- Job: inside a robot's hollow base, hold a small circuit board and the cable harness just before it rises through the turning axis.
- Datum: floor z = 0, turning axis x = y = 0 (mm).
- Fixing: two M5 threads in the roof, which faces down at z = 186, at (−72, 34) and (−40, 34).
- Board: 60 × 60, centred at x = −51, z = 146, on four 6 mm spacers with M3 screws on a 51 square. The spacers stand on a plane at y = 13, facing −y.
- Harness clip: one M5 screw at x = −56, z = 50, on the same plane. Allow for a 20 N tug across that plane.
- Keep clear: a battery box ends at x = −86; the harness needs a 20 mm radius round the axis.
- Dry but dusty; 2,000 a year.

Board and clip share one plane and the screws lie in another, square to it, so one bent sheet does the whole job. It is laser-cut from 3 mm DC01, bent once and zinc-plated.

- The hanging leaf is 62 wide beside the board, which takes in the 51 mm hole pattern. Below the board it tapers to 26, because only the clip is left there.
- Its rear edge stops at x = −82, 4 mm from the battery box.
- The 20 N tug acts 130 mm below the bend: 2,600 N·mm on 62 × 3² / 6 = 93 mm³ gives 28 MPa, far below the steel's yield.
- Clip and board screws pass through plain holes to nuts behind, so the sheet needs no threads.

CAD program (CadQuery, mm):

```python
"""Hanger. Here z = 0 is the roof's face, 186 above the floor, and z points down; x is as in the brief, y is reversed."""

import math
import cadquery as cq

CLEAR = {3: 3.4, 4: 4.5, 5: 5.5, 6: 6.6, 8: 9, 10: 11, 16: 18}


def grid(us, vs):
    return [(u, v) for u in us for v in vs]


PEDESTAL_ROOF = 186
HANGER_SCREWS = [(-72, 34), (-40, 34)]
THICK = 3
HANGER_FACE, HANGER_REAR, HANGER_FRONT = 13, -82, -20
HANGER_CLIP = (-56, 50)
BOARD_CENTRE = (-51, 146)
BOARD_HOLES = grid((-25.5, 25.5), (-25.5, 25.5))
BOARD_SCREWS = [(BOARD_CENTRE[0] + u, BOARD_CENTRE[1] + v) for u, v in BOARD_HOLES]

# The inside radius of the bend is the thickness.
bend_y, bend_z = -HANGER_FACE - 2 * THICK, 2 * THICK
shoulder_z, top_z = bend_z + 70, bend_z + 158
diagonal = math.sqrt(0.5)

# Panel against the roof, with the bend
panel = (
    cq.Workplane("YZ", origin=(HANGER_REAR, 0, 0))
    .moveTo(-43, 0)
    .lineTo(bend_y, 0)
    .threePointArc(
        (bend_y + 2 * THICK * diagonal, bend_z - 2 * THICK * diagonal),
        (-HANGER_FACE, bend_z),
    )
    .lineTo(-HANGER_FACE - THICK, bend_z)
    .threePointArc(
        (bend_y + THICK * diagonal, bend_z - THICK * diagonal),
        (bend_y, THICK),
    )
    .lineTo(-43, THICK)
    .close()
    .extrude(HANGER_FRONT - HANGER_REAR)
    .edges("|Z and <Y")
    .fillet(5)
    .copyWorkplane(cq.Workplane("XY", origin=(0, 0, THICK)))
    .pushPoints([(x, -y) for x, y in HANGER_SCREWS])
    .hole(CLEAR[5])
)

# Upright flange, which carries the clip and the board
flange = (
    cq.Workplane("XZ", origin=(0, -HANGER_FACE, 0))
    .polyline([
        (HANGER_FRONT, bend_z),
        (HANGER_FRONT, shoulder_z),
        (HANGER_FRONT - 23, top_z),
        (HANGER_FRONT - 49, top_z),
        (HANGER_REAR, shoulder_z),
        (HANGER_REAR, bend_z),
    ])
    .close()
    .extrude(THICK)
    .edges("|Y")
    .filter(lambda e: abs(e.Center().z - shoulder_z) < 0.1)
    .fillet(10)
    .edges("|Y and >Z")
    .fillet(6)
    .copyWorkplane(cq.Workplane("XZ", origin=(0, -HANGER_FACE - THICK, 0)))
    .pushPoints([(HANGER_CLIP[0], PEDESTAL_ROOF - HANGER_CLIP[1])])
    .hole(CLEAR[5])
    .copyWorkplane(cq.Workplane("XZ", origin=(0, -HANGER_FACE - THICK, 0)))
    .pushPoints([(x, PEDESTAL_ROOF - z) for x, z in BOARD_SCREWS])
    .hole(CLEAR[3])
)

result = panel.union(flange)
```
